A floor robot drags a damp cloth behind its wheels. This part is the wiping layer, without the tape that is sewn round it. Datum: x from the centreline, y forward from the wheel axle. Sizes in mm.

- The plate above it lies 3.0 over the floor. A loop backing 0.8 thick goes between.
- The plate's rear edge is an arc of radius 151.5 round (0, -2). Its front edge is at y = -37 out to x = ±115, and steps back to y = -43 from x = ±119. Its front corners are at (±140, -58) and (±139, -43).
- A binding tape 3 wide adds to the outline all round. At the front corners it must pass outside the plate, where straps tuck over.
- A small roller at the rear turns in a gap that starts at y = -150.3.
- Water drips on the back at x = ±25 and ±75, y = -56, in bursts of 80 ml a minute.
- It carries up to 13 N, and is washed often.
- 100,000 a year.

Water arrives at four points and has to spread before it reaches the floor, so the layer is microfibre, which wicks and stands washing. It is 2.2 mm thick, which with the 0.8 mm backing fills the 3.0 mm under the plate.

The blank is cut flat with a rule die. It is about 283 mm wide and 104 mm long, some 220 cm². The 13 N then press with only 0.6 kPa, so the cloth wipes rather than scrubs.

The outline follows from the neighbours, less 3 mm for the binding. At the rear the bound edge ends at y = -148, 2.3 mm short of the roller's gap, so the roller can't catch it. At the front it ends at y = -38, 1 mm behind the plate's edge out to x = ±115. From x = ±119 the plate steps back, and the bound edge runs 5 mm ahead of it, with no plate over it. At the front corners the bound edge swings out to x = 144.5, 4.5 mm past the plate, which gives the straps room to turn up. The corners are rounded, so that the tape can be sewn round without pleats.

CAD program (build123d, mm):

```python
"""Mop cloth."""

from build123d import *

DRAFT = 0.6  # degrees
CLOTH_R, CLOTH_Z, CLOTH_CORNER = 148, (0, 2.2), [(120, -91), (141, -68), (144.5, -52), (141.5, -38)]
ADD = Mode.ADD


def mirrored(points, side):
    return [(side * x, y) for x, y in points]


def grown(outline, by):
    with BuildSketch() as larger:
        add(outline)
        offset(amount=by, kind=Kind.INTERSECTION)
    return larger.sketch


def pull(outline, start, end, mode=ADD, axis="z", draft=None, place=Location(), r=0):
    """Extrudes an outline along an axis from start, where it is widest, to end, whose edges r rounds. Faces over 3 long get draft.
    The outline's coordinates are (x, y) along z, (y, z) along x, and (x, z) along y."""
    plane, sign = {"z": (Plane.XY, 1), "x": (Plane.YZ, 1), "y": (Plane.XZ, -1)}[axis]
    length = sign * (end - start)
    taper = draft if draft is not None else DRAFT if abs(length) > 3.01 else 0
    solids = extrude(outline, abs(length), dir=(0, 0, 1), taper=taper, mode=Mode.PRIVATE).solids()
    if r:
        solids = [s.fillet(r, s.faces().sort_by(Axis.Z)[-1].edges()) for s in solids]
    add([place * plane.offset(sign * start).location * (s if length > 0 else s.mirror(Plane.XY)) for s in solids], mode=mode)


def straight(outline, start, end, mode=ADD, axis="z", place=Location()):
    """The same without draft, for a piece that isn't moulded."""
    pull(outline, start, end, mode, axis, 0, place)


def cloth_outline():
    with BuildSketch() as outline:
        with BuildLine():
            Polyline(*CLOTH_CORNER, *mirrored(CLOTH_CORNER[::-1], -1))
            ThreePointArc(CLOTH_CORNER[0], (0, -CLOTH_R), (-CLOTH_CORNER[0][0], CLOTH_CORNER[0][1]))
        make_face()
        fillet(outline.vertices(), 6)
    return outline.sketch


with BuildPart() as cloth:
    straight(grown(cloth_outline(), -3), *CLOTH_Z)

result = cloth.part
```
